- Joins a robot's wrist reducer to its gripper, and turns with them.
- Datum: wrist axis and the reducer's output face, which looks down 36 mm below the forearm.
- Above: output flange, 63 mm across and 6 high, with seven M6 threads and one 6 mm pin hole on a 25 mm radius.
- Below: must offer an ISO 9409-1-80-6-M8 face: 100 mm rim, six M8 on a 40 mm radius, one 8 mm pin hole. The gripper's plate takes the rim in a recess 2 mm deep.
- The gripper has cylinders that stand 100 mm above its plate and must pass under the forearm.
- Loads: 70 kg, 160 N m of torque.
- Keep the moving end light.
- 120 a year.

Clearance under the forearm sets the length. With 74 mm from the output face to the top of the gripper's plate, that plate hangs 110 mm below the forearm, and the cylinders pass with 10 mm to spare.

The part is round, so it is turned from bar and drilled in a jig. In 6061 it weighs about 1.2 kg; steel would be 3.5.

It is 104 mm across, stepped to the standard 100 mm rim at the bottom. The top has a 3 mm recess for the 63 mm flange, over a 12 mm web that takes the seven screws. They are driven from below, so the bore is 62 mm: a 10 mm head on the 25 mm radius needs 60. That leaves 5 mm of wall inside the M8 threads. It also takes away the standard's 50 mm centring bore, so a gripper must centre on the rim, as this one does.

The upper recess is bored 0.06 mm over size. The pin fixes the angle, and flange and pin still go in together.

The part in CadQuery (millimetres):

```python
"""Wrist spacer, upright as it hangs; z = 0 is the top of the gripper's plate, and the reducer's output face lies at z = 74."""

import math
import cadquery as cq


def circle_of(count, radius, first=0):
    """Points evenly spaced on a circle."""
    return [polar(radius, first + 360 * k / count) for k in range(count)]


def polar(radius, angle):
    return (radius * math.cos(math.radians(angle)), radius * math.sin(math.radians(angle)))


PITCH = {3: 0.5, 4: 0.7, 5: 0.8, 6: 1, 8: 1.25, 10: 1.5, 12: 1.75, 16: 2}
CORE = {3: 2.5, 4: 3.3, 5: 4.2, 6: 5, 8: 6.8, 10: 8.5, 12: 10.2, 16: 14}
CLEAR = {3: 3.4, 4: 4.5, 5: 5.5, 6: 6.6, 8: 9, 10: 11, 12: 13.5, 16: 17.5}
LEAD_IN = 0.8
PILOT_PLAY = 0.06
DOWEL = 8
SMALL_DOWEL_SEAT = 5.97
WRIST_OUTPUT = (63, 6)
SPACER_DOWEL, *SPACER_SCREWS = circle_of(8, 25)
SPACER_D, SPACER_L, SPACER_BORE, SPACER_HOLE, SPACER_WEB, SPACER_RECESS = 104, 74, 62, 25, 12, 3
TOOL_RIM, TOOL_RECESS, TOOL_BOLTS, TOOL_DOWEL = (100, 6), 2, circle_of(6, 40, 30), (40, 0)
SPACER_SEAT = WRIST_OUTPUT[0] + PILOT_PLAY


def level(z):
    """A face that looks up."""
    return cq.Workplane("XY", origin=(0, 0, z))


def under(z):
    """A face that looks down; its y runs backward."""
    return cq.Workplane(cq.Plane(origin=(0, 0, z), xDir=(1, 0, 0), normal=(0, 0, -1)))


def turned(points):
    """The half section of a round piece about z."""
    return cq.Workplane("XZ").polyline(points).close()


r, bore, top, rim, face = SPACER_D / 2, SPACER_BORE / 2, SPACER_L + SPACER_RECESS, TOOL_RIM[0] / 2 - PILOT_PLAY / 4, -TOOL_RECESS
seat = SPACER_SEAT / 2
outside = [
    (rim - LEAD_IN, face),
    (rim, face + LEAD_IN),
    (rim, face + TOOL_RIM[1]),
    (r - LEAD_IN, face + TOOL_RIM[1]),
    (r, face + TOOL_RIM[1] + LEAD_IN),
    (r, top - LEAD_IN),
    (r - LEAD_IN, top),
]
recess = [(seat + LEAD_IN, top), (seat, top - LEAD_IN), (seat, SPACER_L)]
web = [(SPACER_HOLE / 2, SPACER_L), (SPACER_HOLE / 2, SPACER_L - SPACER_WEB), (bore, SPACER_L - SPACER_WEB)]

spacer = turned([(bore, face), *outside, *recess, *web]).revolve(360, (0, 0, 0), (0, 1, 0))

# Wrist side
spacer = (
    spacer.copyWorkplane(level(SPACER_L))
    .pushPoints(SPACER_SCREWS)
    .hole(CLEAR[6], SPACER_WEB)
)
spacer = (
    spacer.copyWorkplane(level(SPACER_L))
    .pushPoints([SPACER_DOWEL])
    .hole(SMALL_DOWEL_SEAT, SPACER_WEB)
)

# Tool side: M8 threads 20 deep, with the core drilled on below them
spacer = (
    spacer.copyWorkplane(under(face))
    .pushPoints(TOOL_BOLTS)
    .cboreHole(CORE[8], 8, 20, 20 + 3 * PITCH[8])
)
spacer = (
    spacer.copyWorkplane(under(face))
    .pushPoints([TOOL_DOWEL])
    .hole(DOWEL, 14)
)

result = spacer
```
